Left flank of a driverless pallet truck's drive frame, 300 a year. Positions are (y, z) in mm: y rearward from the steering axis, z from the floor.
- Joins deck (top z 132) and bulkhead (y 132–147); helps carry a 40 kg battery.
- Skirt, M8: y −60, 125; z 62, 190.
- Cover, M6 from outside: y −115; z 260, 520, 780.
- Grease gun, Ø12: (181, 96), (166, 62), (41, 156), (181, 500), (174, 590).
- Reamer, Ø32: (41, 560), (174, 290).
- Stop cup Ø76: (15, 780); M6 ±50 in z.
- Isolator Ø56: (−40, 560); M6 ±42 in z.
- Docking lens Ø8: (30, 375); M4 ±16 in y.
- Live contacts, 90 × 70: (30, 300); M6 ±68, ±38.
- Scanner: ahead of y −86, below z 200; beam z 85–111, back to y 85.
- Load begins at y 278.

One flat plate can take the frame's loads and hold every fitting, so I cut it by laser from S355 and drill, tap and countersink it after welding. At 12 mm it gives the M8 skirt screws more than a diameter of thread and lets countersunk heads lie flush.

The outline runs from y −145 to 225 and from z 40 to 950. Its lower front is cut away for the scanner. From there a slot 26 high runs back to y 85, so the beam passes along the flank.

Cup, isolator and lens each get a hole 1 mm over size. The contacts are live, so their window is 102 × 82, which keeps 6 mm of air all round. Screws with their heads in the plate are countersunk; those of the skirt and of the contacts' carrier get threads in the plate. Grease and reamer holes go straight through at their pins.

The part in OpenSCAD (millimetres):

```openscad
// Left wall.

$fn = 96;
SMALL_FN = 48;  // for the screw and pin holes
eps = 0.01;

SIDES = [-1, 1];
CLEARANCE = 30;
SLOT_Z = 98;
SLOT_HIGH = 26;
SLOT_END = 100;  // the scanners look back along the flanks
SKIRT_SCREWS = [for (y = [-60, 125], z = [62, 190]) [y, z]];
COVER_SCREWS = [for (z = [260, 520, 780]) [-115, z]];
FLANK_STOP_AT = [15, 780];
CUP_D = 76;
CUP_SCREW = 50;
WALL_T = 12;
WALL_FRONT = -145;
WALL_REAR = 225;
WALL_TOP = 950;
SAFETY_BAY = [257, -86];
SAFETY_ROOF = 200;
CHARGE_Y = 30;
CHARGE_Z = 300;
PAD_SIZE = [90, 25];
PAD_PITCH = 45;
CHARGE_SCREWS = [68, 38];
DOCK_Z = 375;
DOCK_LENS = 8;
DOCK_PITCH = 32;
ISOLATOR_AT = [-40, 560];
ISOLATOR_CUP = 56;
ISOLATOR_SCREW = 42;
STROKE = 120;
GUN_HOLE = 12;
TOOL_HOLE = 32;
LEVER_AT = [181, 96];
LEVER_REACH = 140;
CRANK = 37;
CRANK_LEAN = 24;
BLOCK_AT = LEVER_AT + [-LEVER_REACH, STROKE / 2];
CRANK_AT = LEVER_AT - CRANK * [sin(CRANK_LEAN), cos(CRANK_LEAN)];
LINK_RISE = 404;
LINK_FRONT = BLOCK_AT + [0, LINK_RISE];
LINK_REAR = LEVER_AT + [0, LINK_RISE];
RAM_Y = 174;
RAM_FOOT = 290;
RAM_HEAD = 590;
FREE_HOLE = [[3, 3.4], [4, 4.5], [5, 5.5], [6, 6.6], [8, 9], [10, 11], [12, 13.5]];
SUNK_HEAD = 2.24;

GUN_HOLES = [LEVER_AT, CRANK_AT, BLOCK_AT];  // with the forks lowered, a grease gun reaches the lever's pins here
TOOL_HOLES = [LINK_FRONT, [RAM_Y, RAM_FOOT]];

// Countersunk screws, M6 and M4.
cup_screws = [for (k = SIDES) FLANK_STOP_AT + [0, k * CUP_SCREW]];
isolator_screws = [for (s = SIDES) ISOLATOR_AT + [0, s * ISOLATOR_SCREW]];
sunk_m6 = concat(COVER_SCREWS, cup_screws, isolator_screws);
sunk_m4 = [for (s = SIDES) [CHARGE_Y + s * DOCK_PITCH / 2, DOCK_Z]];

function corners(u, v) = [for (a = SIDES, b = SIDES) [a * u, b * v]];
function unit(v) = v / norm(v);

// The arc that rounds corner p, between its neighbours a and b.
function rounded(a, p, b, r) =
    let (u = unit(a - p), v = unit(b - p),
         half = acos(u * v) / 2,
         c = p + unit(u + v) * r / sin(half),
         from = p + u * r / tan(half) - c,
         start = atan2(from[1], from[0]),
         turn = sign(u[1] * v[0] - u[0] * v[1]) * (180 - 2 * half),
         steps = r > 10 ? 24 : 12)
    [for (i = [0 : steps]) c + r * [cos(start + turn * i / steps), sin(start + turn * i / steps)]];

// A polygon through corners [u, v, radius].
module outline(points) {
    n = len(points);
    at = [for (p = points) [p[0], p[1]]];
    polygon([for (i = [0 : n - 1])
        each rounded(at[(i + n - 1) % n], at[i], at[(i + 1) % n], points[i][2])]);
}

module holes(points, d) {
    for (p = points)
        translate(p)
            circle(d = d, $fn = d < 20 ? SMALL_FN : $fn);
}

// The heads of ISO 10642 screws, sunk into the plate's low side.
module sunk_heads(points, d) {
    for (p = points)
        translate([p[0], p[1], -WALL_T / 2 - eps])
            cylinder(r1 = SUNK_HEAD * d / 2 + eps, r2 = d / 2, h = (SUNK_HEAD - 1) * d / 2 + eps, $fn = SMALL_FN);
}

module window(at, size, r) {
    translate(at)
        offset(r, $fn = SMALL_FN)
            square(size - 2 * [r, r], center = true);
}

// Its front is notched for the safety scanner, whose beam goes back through the slot.
module side_wall() {
    step = SAFETY_BAY[1];
    end = SLOT_END - 15;
    low = SLOT_Z - SLOT_HIGH / 2;
    high = SLOT_Z + SLOT_HIGH / 2;

    difference() {
        outline([
            [WALL_FRONT, SAFETY_ROOF, 6],
            [step, SAFETY_ROOF, 6],
            [step, high, 4],
            [end, high, 8],
            [end, low, 8],
            [step, low, 4],
            [step, CLEARANCE + 10, 10],
            [WALL_REAR, CLEARANCE + 10, 10],
            [WALL_REAR, WALL_TOP, 25],
            [WALL_FRONT, WALL_TOP - 35, 25]
        ]);
        holes(SKIRT_SCREWS, 8);
        holes(concat(GUN_HOLES, [LINK_REAR]), GUN_HOLE);
        holes(TOOL_HOLES, TOOL_HOLE);
        holes([FLANK_STOP_AT], CUP_D + 1);
    }
}

// The wall's profile in (y, z), with all that goes straight through.
module profile() {
    difference() {
        side_wall();
        holes([[RAM_Y, RAM_HEAD]], GUN_HOLE);
        window([CHARGE_Y, CHARGE_Z], PAD_SIZE + [12, PAD_PITCH + 12], 6);
        holes([for (c = corners(CHARGE_SCREWS[0], CHARGE_SCREWS[1])) [CHARGE_Y, CHARGE_Z] + c], 6);
        holes([[CHARGE_Y, DOCK_Z]], DOCK_LENS + 1);
        holes([ISOLATOR_AT], ISOLATOR_CUP + 1);
        holes(sunk_m6, lookup(6, FREE_HOLE));
        holes(sunk_m4, lookup(4, FREE_HOLE));
    }
}

rotate([90, 0, 90])
    difference() {
        linear_extrude(WALL_T, center = true)
            profile();
        union() {
            sunk_heads(sunk_m6, 6);
            sunk_heads(sunk_m4, 4);
        }
    }
```
